- The fixed upright post on which a roll of stretch film turns.
- Datum: top of a 6 mm steel shelf, which has an 11 mm hole for an M10 screw from below.
- Stacked on the post from the shelf up: friction washer and dish, 9 mm; a hub with plastic bearing plugs, 290 mm; a washer, 3 mm; a brake spring, 25 mm long when pressed to 120 N.
- A 30 mm washer under an M10 screw holds the spring down.
- The hub's tube has a 21 mm bore.
- The roll weighs 16 kg, with its middle about 260 mm up. Hard braking of the vehicle adds 50 N sideways.
- Rolls are lifted on and off over the top, by hand.
- One per machine, 300 a year.

The stack adds up to 327 mm, and that is the post's length. The top washer seats on the post's end, so with a new friction washer the spring is always pressed to the same length, with nothing to adjust. As the friction washer wears, the stack sinks and the spring lengthens: it is 33 mm long when free, so it loses 15 N of its 120 N for each millimetre of wear, until a new friction washer is fitted. A post as tall as the roll would only make people lift 16 kg higher.

I use 20 mm bright C45 bar, the largest stock size that passes the hub's 21 mm bore. Its drawn surface is smooth enough for the plastic plugs to turn on, so the outside needs no machining. Braking bends it with 50 N x 0.26 m = 13 N·m, only 17 MPa; the full diameter matters more as a broad foot for the single screw to pull down on the shelf.

Each end is faced by the saw and tapped M10, 22 mm deep. Zinc plating keeps the running surface from rusting.

The part in build123d (millimetres):

```python
"""Roll spindle."""

import math
from build123d import *

X, Y, Z = Vector(1, 0, 0), Vector(0, 1, 0), Vector(0, 0, 1)
ABOVE = (Align.CENTER, Align.CENTER, Align.MIN)


def tan(angle):
    return math.tan(math.radians(angle))


PITCH = {3: 0.5, 4: 0.7, 5: 0.8, 6: 1, 8: 1.25, 10: 1.5, 12: 1.75}
TAP_DRILL = {3: 2.5, 4: 3.3, 5: 4.2, 6: 5, 8: 6.8, 10: 8.5, 12: 10.2}
M10_DEPTH = 22
BASE_Z = 1424
SHELF_T = 6
BASE_TOP = BASE_Z + SHELF_T
LINING_T = 6
DISH_T = 3
PLUG_H = 45
PLUG_SEAT = 20
HUB_TUBE = 240
SPINDLE_D = 20
CORE_Z = BASE_TOP + LINING_T + DISH_T
HUB_TOP = CORE_Z + HUB_TUBE + 2 * (PLUG_H - PLUG_SEAT)
THRUST_T = 3
BRAKE_LENGTH = 25
SPINDLE_TOP = HUB_TOP + THRUST_T + BRAKE_LENGTH


def on(origin, z=Z, x=None):
    """A place: where a piece's origin lies, and the ways of its z and x."""
    z = Vector(z)
    return Location(Plane(origin, x_dir=(X if abs(z.X) < 0.9 else Y) if x is None else x, z_dir=z))


def drilled_depth(d, depth):
    return depth + 3 * PITCH[d]


def tapped(d, place, depth):
    """A blind tapped hole, with its pilot and the drill's point."""
    pilot, deep = TAP_DRILL[d] / 2, drilled_depth(d, depth)
    shape = half_section([(0, 0), (0, -deep - pilot / tan(59)), (pilot, -deep), (pilot, -depth), (d / 2, -depth), (d / 2, 0)])
    add(place * Solid.revolve(shape, 360, Axis.Z), mode=Mode.SUBTRACT)


def half_section(points):
    """The face that a turned shape is revolved from: points are (radius, z)."""
    return Face(Wire.make_polygon([(r, 0, z) for r, z in points]))


length = SPINDLE_TOP - BASE_TOP
with BuildPart() as spindle:
    Cylinder(SPINDLE_D / 2, length, align=ABOVE)
    tapped(10, on((0, 0, 0), -Z), M10_DEPTH)
    tapped(10, Pos(0, 0, length), M10_DEPTH)

result = spindle.part
```
